The finger hook of a hand-held laboratory pipette has a cored pocket in its top, and this part closes it. It lies in a recess 0.8 mm deep and 19.8 mm long, whose width falls from 10.4 to 6.8 mm, with 3 mm corners. Measured from the wide end, the hook's top line rises at 9° for 5.4 mm and then bends down at R15.5 to the narrow end. A hole centred 11.9 mm from the wide end, 3.2 mm long by 2.4 mm wide, runs 3 mm down from the recess floor. It then opens into a pocket 4.5 mm long, whose mouth lies 1.9 mm lower, where the user's finger rests; nothing may stand out there. The part is wiped with 70% ethanol, carries no load beyond handling, and must fit without tools or glue. We need 50,000 a year.

A curved plate, 1.6 mm thick, follows the hook's top line. Half of it sits in the recess and half stands proud. Its outline is 0.1 mm smaller all round than the recess.

The stepped hole invites a snap. Two prongs, each 0.7 mm thick and 2.2 mm wide, go through it, and their barbs catch 0.35 mm under each edge. The barbs' upper faces slope, so they draw the plate down and take up play. The prongs end 1.7 mm below the catching edge, inside the pocket's 1.9 mm.

Going in, each prong bends 0.35 mm; the shorter one has a free length of about 2.7 mm. Its strain is 1.5 × 0.35 × 0.7 / 2.7² = 5%, which PP takes once without harm, and PP stands ethanol. The part is injection moulded, parted along the plate's curve, with two side splits for the barbs.

The model, in FreeCAD:

```python
"""Hook insert.

The origin lies midway between the prongs, level with their lower ends; x runs toward the wide end, which is at 11.8, and z runs up.
The constants for x and for levels are measured from the pipette's axis and the handle's lower face; the plate is moved to the origin after it is cut.
"""

import FreeCAD as App
import Part
from FreeCAD import Vector
from math import atan, cos, radians, tan

PLAY = 0.1
HANDLE_H = 121
CREST_H, CREST_SLOPE, HOOK_KNEE_X, HOOK_R, HOOK_FALL = 116.2, 0.16, -25, 15.5, 57
INSERT_X, INSERT_W, INSERT_T = (-9.6, -29.4), (5.2, 3.4), 1.6
PEG_X, PEG_L, PEG_W, PEG_END = -21.5, 3, 2.2, 112.8
PEG_CATCH, PEG_BARB, PRONG_T = 1.7, 0.35, 0.7


def crest(x):
    return CREST_H - CREST_SLOPE * x


def prism_of(points, direction):
    return Part.Face(Part.makePolygon(points + points[:1])).extrude(direction)


def under_crest(lift=0.0):
    """All that lies under the handle's top line, which runs on over the hook."""
    fall = tan(radians(HOOK_FALL))
    # how far the two lines rise when they move out by lift, and where they then meet
    crest_rise = lift / cos(atan(CREST_SLOPE))
    fall_rise = lift / cos(radians(HOOK_FALL))
    knee_x = HOOK_KNEE_X + (crest_rise - fall_rise) / (fall + CREST_SLOPE)
    knee = (knee_x, crest(knee_x) + crest_rise)
    foot = (knee[0] - 25, knee[1] - 25 * fall)
    side = [(foot[0], -30), (45, -30), (45, crest(45) + crest_rise), knee, foot]
    room = prism_of([Vector(x, -40, z) for x, z in side], Vector(0, 80, 0))
    knee_edge = max(room.Edges, key=lambda e: e.CenterOfMass.z)
    return room.makeFillet(HOOK_R + lift, [knee_edge])


def insert_prism(play=0.0):
    (near, far), (wide, narrow) = INSERT_X, INSERT_W
    plan = [(near - play, wide - play), (far + play, narrow - play), (far + play, play - narrow), (near - play, play - wide)]
    prism = prism_of([Vector(x, y, HANDLE_H + 2) for x, y in plan], Vector(0, 0, -15))
    upright = [e for e in prism.Edges if e.BoundBox.ZLength > 1]
    return prism.makeFillet(3 - play, upright)


side, barb = PEG_L / 2, PEG_L / 2 + PLAY + PEG_BARB
hook_insert = insert_prism(0.1).common(under_crest(INSERT_T / 2)).cut(under_crest(-INSERT_T / 2))
hook_insert.translate(Vector(-PEG_X, 0, -PEG_END))

# two prongs; the slope of their barbs draws the insert home
profile = [(side - PRONG_T, 0), (side - 0.1, 0), (barb, 1.1), (barb, PEG_CATCH - PEG_BARB / 2), (side, PEG_CATCH + PLAY / 2),
           (side, 5.4), (side - PRONG_T, 5.4)]
prong = prism_of([Vector(x, -PEG_W / 2, z) for x, z in profile], Vector(0, PEG_W, 0))
hook_insert = hook_insert.fuse([prong, prong.mirror(Vector(0, 0, 0), Vector(1, 0, 0))])

result = hook_insert.removeSplitter()
Part.show(result)
```
